A side link of a prosthetic knee is pressed onto the end of its axle. This screw makes sure it can never work its way off.

Requirements:
- The axle's end has an M5 thread, 11 mm deep, with a 6.2 mm countersunk mouth.
- The link's eye is 9 mm. Round it lies a counterbore, 14.8 mm across and 0.8 mm deep, whose floor is level with the axle's end. At the upper eye the link's rounded edge cuts into the counterbore, and leaves its wall only 0.4 mm high at the lowest point.
- The head must cover the eye and bear on the axle.
- A trouser leg or foam cover slides over it: at most 2.5 mm may stand above the link's face, with nothing to catch cloth.
- The press fit carries the walking load; the screw sees only side thrust.
- It is driven with a hexagon key, goes in with thread locker, and meets sweat and rain.
- Four in each knee, 3,200 a year.

Cover the eye, stay low, snag nothing: that gives a wide, flat cone. The head is 14.5 mm across, with 0.15 mm of room all round in the counterbore and 2.75 mm of overlap beyond the eye. Its rim, 0.8 mm high before rounding, is level with the link's face. From there it rises to a 5 mm flat, 1.7 mm above the face. At the upper eye, though, the link's edge is rounded away beside the head: there a sharp rim would stand up to 0.4 mm proud and could catch cloth. So the rim is rounded to a 0.6 mm radius, which starts 0.38 mm above the underside, just below the lowest point of the counterbore's wall.

A standard screw has no such head, so it is turned and threaded from stainless 303 bar, which cuts freely and withstands sweat. The 3 mm hexagon socket is broached over a pilot hole.

In so low a head the socket, 2.2 mm deep, reaches almost to the underside. There the shank starts as a 6 mm cone, which fits the countersink and leaves 1.06 mm of wall round the pilot hole, measured square to the cone. The 3.8 mm neck alone would leave 0.4 mm. Below the neck come 6.3 mm of M5 thread, and the whole shank is 9 mm long, short of the thread's end.

CAD program (FreeCAD, mm):

```python
"""Link screw."""

import math
import FreeCAD as App
import Part
from FreeCAD import Vector

LEAD_IN = 0.3
HEAD_D = 14.5
HEAD_RIM = 0.8
HEAD_ROUND = 0.6  # starts below the counterbore's wall, which is only 0.4 high at the upper eye
HEAD_H = 2.5
HEAD_FLAT_D = 5
SOCKET_AF, SOCKET_L = 3, 2.2
SCREW_D = 5
SCREW_L = 9
SCREW_NECK_D, SCREW_CONE_D, SCREW_THREAD_L = 3.8, 6, 6.3


def turned(profile):
    """A solid of revolution about z from points (radius, z)."""
    points = [Vector(x, 0, z) for x, z in profile]
    face = Part.Face(Part.makePolygon(points + points[:1]))
    return face.revolve(Vector(0, 0, 0), Vector(0, 0, 1), 360)


def drill_point(diameter):
    return diameter / 2 / math.tan(math.radians(59))


def key_socket(af, depth):
    """A hexagon socket down from z = 0, with its pilot hole."""
    pilot = turned([(0, 0), (af / 2, 0), (af / 2, -depth - LEAD_IN), (0, -depth - LEAD_IN - drill_point(af))])
    corner = af / 2 / math.cos(math.radians(30))
    points = [Vector(corner * math.cos(math.radians(60 * i)), corner * math.sin(math.radians(60 * i)), 0) for i in range(6)]
    hexagon = Part.Face(Part.makePolygon(points + points[:1])).extrude(Vector(0, 0, -depth))
    return pilot.fuse(hexagon).removeSplitter()


r, neck, cone = SCREW_D / 2, SCREW_NECK_D / 2, SCREW_CONE_D / 2
start = SCREW_THREAD_L - SCREW_L
screw = turned([(0, -SCREW_L), (r - 0.6, -SCREW_L), (r, 0.6 - SCREW_L), (r, start), (neck, start), (neck, neck - cone), (cone, 0), (HEAD_D / 2, 0), (HEAD_D / 2, HEAD_RIM),
                (HEAD_FLAT_D / 2, HEAD_H), (0, HEAD_H)])
rim = [e for e in screw.Edges if isinstance(e.Curve, Part.Circle) and abs(e.CenterOfMass.z - HEAD_RIM) < 0.1]
screw = screw.makeFillet(HEAD_ROUND, rim)
screw = screw.cut(key_socket(SOCKET_AF, SOCKET_L).translated(Vector(0, 0, HEAD_H)))

result = screw.removeSplitter()
Part.show(result)
```
